The middle finger of a prosthetic hand ends in a metal tang that needs a fingertip round it. Measured from the hinge, the tang runs from 9.5 to 35.2 mm, 5 mm wide and 4.2 mm high (from 1.9 mm below the hinge's axis to 2.3 mm above it), with 1.5 mm fillets at its root and 2 mm cross pins at 12 and 33 mm. Behind it are a hinge head 10 mm wide and, outside that, the previous segment's ears of 4.9 mm radius, which must stay clear as the joint folds to 109°. A return spring 5.3 mm wide sits in the head, and one of its legs runs back over the hinge to the previous segment. The tip should end 50 mm from the hinge and look slightly bent, since the finger has no third joint. A rubber pad is bonded underneath, on a plane that starts 33 mm out and 3.7 mm below the axis; the thumb presses it with 31 N. 150 a year, no glove.

The missing third joint becomes a fixed 17° bend over the last 19 mm, marked by a shallow crease. A body like this, with a blind socket and clearances from several sides, is printed in PA12 powder, smoothed and lacquered; 150 a year would not pay for a mould.

The socket leaves 0.1 mm round the tang for glue. Its mouth flares by 1 mm, because the fillets at the tang's root would otherwise hold the shell off. Cross holes of 2.3 mm pass the pins, which grip in the metal.

Between the pins the socket opens into a hollow 9.8 mm wide and 15 mm long that saves weight at the finger's end. At the rear, side cuts of 5.5 mm radius clear the ears, and a slot 5.4 mm wide in the roof leaves room for the spring's leg. The outside is 14 mm wide at most and narrows to 11.6 mm. The pad's bed is a plain flat that runs out through the tip, so the rubber can wrap the very end.

The model, in CadQuery:

```python
"""Middle outer finger shell."""

import math
import cadquery as cq

PIN_D = 2
HINGE_HALF = 5  # half width of the hinge head
EAR_R = 4.9
TIP_LONG, TIP_BEND, CREASE = 19, 17, (0.7, 0.35)  # the crease of the fixed joint: wide and deep
PAD_SEAT = (3, 0, -2.6)
PAD_RISE = 19
HEAD_R = 4.2
HEAD_END = 9.5
SPRING_GAP = 5.4
HOLLOW = (-4.9, 4.9, -4.3, 4.4, 3.6)  # the section of the room between the two cross pins
TANG_HALF, TANG_Z, FIRST_PIN, LAST_PIN = 2.5, (-1.9, 2.3), 12, 17  # the last pin is measured from the tip
GLUE_GAP = 0.1
TANG_FILLET = 1.5
TANG_MOUTH = 1


def band(a, r, b):
    """The start, middle and end of the arc that a taut band from a to b makes anticlockwise round a disc of radius r at the origin."""
    came = math.atan2(a[1], a[0]) + math.acos(r / math.hypot(*a))
    goes = math.atan2(b[1], b[0]) - math.acos(r / math.hypot(*b))
    return [(r * math.cos(t), r * math.sin(t)) for t in (came, (came + goes) / 2, goes)]


def ring(x, y0, y1, z0, z1, n, mid):
    """The outline across X at x: y0 to y1 wide at height mid, z0 to z1 high. n: 2 an ellipse, 3 full, 6 nearly square."""
    y, half, edges = (y0 + y1) / 2, (y1 - y0) / 2, []
    for high in (z1 - mid, z0 - mid):
        fine, run = [], [0]
        for k in range(401):
            t = k * math.pi / 400
            rise = math.sin(t) ** (2 / n) if 0 < k < 400 else 0
            out = math.copysign(abs(math.cos(t)) ** (2 / n), math.cos(t))
            fine.append(cq.Vector(x, y + half * out, mid + high * rise))
        for a, b in zip(fine, fine[1:]):
            run.append(run[-1] + (b - a).Length)
        points = [fine[0]]
        for k in range(1, 12):
            s = run[-1] * k / 12
            i = sum(r <= s for r in run) - 1
            points.append(fine[i] + (fine[i + 1] - fine[i]) * ((s - run[i]) / (run[i + 1] - run[i])))
        points.append(fine[-1])
        ways = [cq.Vector(0, 0, math.copysign(run[-1] / 12, way * high)) for way in (1, -1)]
        edges.append(cq.Edge.makeSpline(points, tangents=ways, parameters=list(range(13)), scale=False))
    return cq.Wire.assembleEdges(edges)


def dome(row, depth):
    """Rows that close the far end over depth."""
    x, y0, y1, z0, z1, n, mid = row
    y, out = (y0 + y1) / 2, []
    for f in (1, 0.99, 0.97, 0.93, 0.87, 0.8, 0.7, 0.6, 0.5, 0.4, 0.3, 0.2, 0.12):
        out.append((x - depth * (1 - math.sqrt(1 - f * f)), y + (y0 - y) * f, y + (y1 - y) * f, mid + (z0 - mid) * f, mid + (z1 - mid) * f, n, mid))
    return out


def even(rows, count=20):
    """Rows at even steps, on curves that pass through the given ones and never overshoot them: a loft through uneven sections bulges."""
    steps = [math.hypot(b[0] - a[0], max(abs(v - u) for u, v in zip(a[1:5], b[1:5]))) for a, b in zip(rows, rows[1:])]
    rates = [[(v - u) / h for u, v in zip(a, b)] for a, b, h in zip(rows, rows[1:], steps)]
    slopes = [rates[0], *([2 * p * q / (p + q) if p * q > 0 else 0 for p, q in zip(a, b)] for a, b in zip(rates, rates[1:])), rates[-1]]
    out = []
    for i in range(count):
        s, k = i * sum(steps) / (count - 1), 0
        while k < len(steps) - 1 and s > steps[k]:
            s, k = s - steps[k], k + 1
        t, h = s / steps[k], steps[k]
        out.append([
            (1 + 2 * t) * (1 - t) ** 2 * a + t * (1 - t) ** 2 * h * p + t * t * (3 - 2 * t) * b + t * t * (t - 1) * h * q
            for a, b, p, q in zip(rows[k], rows[k + 1], slopes[k], slopes[k + 1])
        ])
    return out


def crease_row(length, deep=0.0):
    return length - TIP_LONG - CREASE[0], deep - 6.2, 6.2 - deep, deep - 6.1, 5.4 - deep, 2.5, -0.2


def outer_skin(length):
    """The outlines to loft for the smooth body along X, through rows (x, y0, y1, z0, z1, n, mid)."""
    rows = [
        (-4, -6.3, 6.3, -6, 6.1, 2.8, 0.3),
        (8, -7, 7, -6.6, 6.7, 2.6, 0.3),
        (length - 22, -6.4, 6.4, -5.8, 6, 2.5, 0.2),
        crease_row(length),
        (length - 16, -5.8, 5.8, -6.8, 4.2, 2.5, -1),
        *dome((length, -5.8, 5.8, -9.3, 1, 2.5, -4.1), 5),
    ]
    return [ring(*row) for row in even(rows)]


def pad_room(length, gap):
    """What the pad takes of a fingertip."""
    return (
        cq.Workplane("XZ")
        .polyline([(-2 * gap, gap), (3 - 2 * gap, -10), (25, -10), (25, gap)])
        .close()
        .extrude(10, both=True)
        .rotate((0, 0, 0), (0, 1, 0), -PAD_RISE)
        .translate(PAD_SEAT)
        .rotate((0, 0, 0), (0, 1, 0), TIP_BEND)
        .translate((length - TIP_LONG, 0, -0.3))
    )


def cross_pins(length):
    return [(x, sum(TANG_Z) / 2) for x in (FIRST_PIN, length - LAST_PIN)]


def tang_socket(x, flare=0.0):
    """The outline of the tang's socket across X at x."""
    half = TANG_HALF + GLUE_GAP + flare
    low, high = TANG_Z[0] - GLUE_GAP - flare, TANG_Z[1] + GLUE_GAP
    return cq.Wire.makePolygon([cq.Vector(x, y, z) for y, z in ((-half, low), (half, low), (half, high), (-half, high))], close=True)


length = 50
shell = cq.Workplane(obj=cq.Solid.makeLoft(outer_skin(length)))

floor = crease_row(length, CREASE[1])
around = cq.Wire.makeCircle(10, cq.Vector(floor[0], 0, 0), cq.Vector(1, 0, 0))
for way in (1, -1):
    shell = shell.cut(cq.Solid.extrudeLinear(around, [ring(*floor)], cq.Vector(way * CREASE[0] / 2, 0, 0)))

# room for the inner piece's ears
start, middle, end = band((9, -9), EAR_R + 0.6, (-1, 9))
ear = (
    cq.Workplane("XZ", origin=(0, HINGE_HALF - 0.4, 0))
    .moveTo(-8, -9)
    .lineTo(9, -9)
    .lineTo(*start)
    .threePointArc(middle, end)
    .lineTo(-1, 9)
    .lineTo(-8, 9)
    .close()
    .extrude(-5)
)
shell = shell.cut(ear).cut(ear.mirror("XZ"))

start, middle, end = band((HEAD_END + 0.2, 2.7), HEAD_R + 0.2, (-6, HEAD_R + 0.2))
head = (
    cq.Workplane("XZ")
    .moveTo(-6, -9)
    .lineTo(HEAD_END + 0.2, -9)
    .lineTo(HEAD_END + 0.2, 2.7)
    .lineTo(*start)
    .threePointArc(middle, end)
    .lineTo(-6, HEAD_R + 0.2)
    .close()
    .extrude(HINGE_HALF + 0.15, both=True)
)
shell = shell.cut(head)
shell = shell.cut(cq.Workplane("XY").box(6, 16, 9, centered=False).translate((-8, -8, 0)))

# room for the return spring's leg; it leaves two horns
spring = cq.Workplane("XY").box(8.5, SPRING_GAP, 9, centered=False).edges("|Z").fillet(1.5)
shell = shell.cut(spring.translate((-8, -SPRING_GAP / 2, 0)))

shell = shell.cut(cq.Solid.extrudeLinear(tang_socket(0), [], cq.Vector(length - LAST_PIN + 2.5, 0, 0)))
shell = shell.cut(cq.Solid.makeLoft([tang_socket(HEAD_END, TANG_MOUTH), tang_socket(HEAD_END + TANG_FILLET)], True))

y0, y1, z0, z1, r = HOLLOW
hollow = (
    cq.Workplane("XY")
    .box(length - LAST_PIN - FIRST_PIN - 6, y1 - y0, z1 - z0, centered=False)
    .edges("|X")
    .fillet(r)
    .translate((FIRST_PIN + 2.5, y0, z0))
)
shell = shell.cut(hollow)
shell = shell.cut(pad_room(length, 0.05))
shell = shell.cut(cq.Workplane("XZ").pushPoints(cross_pins(length)).circle((PIN_D + 0.3) / 2).extrude(10, both=True))

result = shell
```
